A small air cylinder turns the gripper of a handling arm. Its upper end hangs from a pin beside the arm's vertical post, and a pair of these parts holds the pin. That makes 120 a year.

Datum is the pin's axis, which is horizontal. The post is a 50.8 mm square steel tube whose near face is 100.6 mm from the axis. A flange above overhangs with its underside 68 mm above the axis. The pin is 15.95 mm in diameter. The cylinder's eye is 20 mm wide and swings between the two parts, which stand 21 mm apart. The cylinder's body, 75 mm square, begins 26 mm below the axis and swings by about 3°.

At full pressure the cylinder pushes or pulls with 1.9 kN along its length, shared by the pair.

Each lug takes 0.95 kN at 100.6 mm from the post, a moment of 96 N·m.

I laser-cut it from 9.53 mm S235 plate, which welds directly to the post. It grows from a round end of 17 mm radius at the pin to 79 mm deep at the post. Stress at the root is then only about 10 MPa. The depth chiefly buys a long weld on a tube wall that would not like a point load.

Most of that depth lies above the pin: the top edge rises to 62 mm and stops 6 mm short of the flange. Below the pin it drops only 17 mm, which leaves 9 mm to the cylinder's body for its small swing.

The 16 mm hole is reamed in line through both lugs after welding, since heat would otherwise pull two finished holes apart.

CAD program (CadQuery, mm):

```python
"""Tilt lug, drawn lying flat: the pin's axis is z, the post lies toward +x, and +y is up on the machine."""

from math import cos, radians, sin
import cadquery as cq

T10 = 9.53
POST = 50.8
TILT_X = -126
TILT_LUG = (62, 17)


def polar(radius, angle):
    return radius * cos(radians(angle)), radius * sin(radians(angle))


reach, (up, round_end) = -TILT_X - POST / 2, TILT_LUG
x, y = polar(round_end, 116)
lug = (
    cq.Workplane("XY")
    .polyline([(0, -round_end), (reach, -round_end), (reach, up), (x, y)])
    .close()
    .extrude(T10)
    .union(cq.Workplane("XY").circle(round_end).extrude(T10))
    .cut(cq.Workplane("XY").circle(16 / 2).extrude(T10))
)

result = lug
```
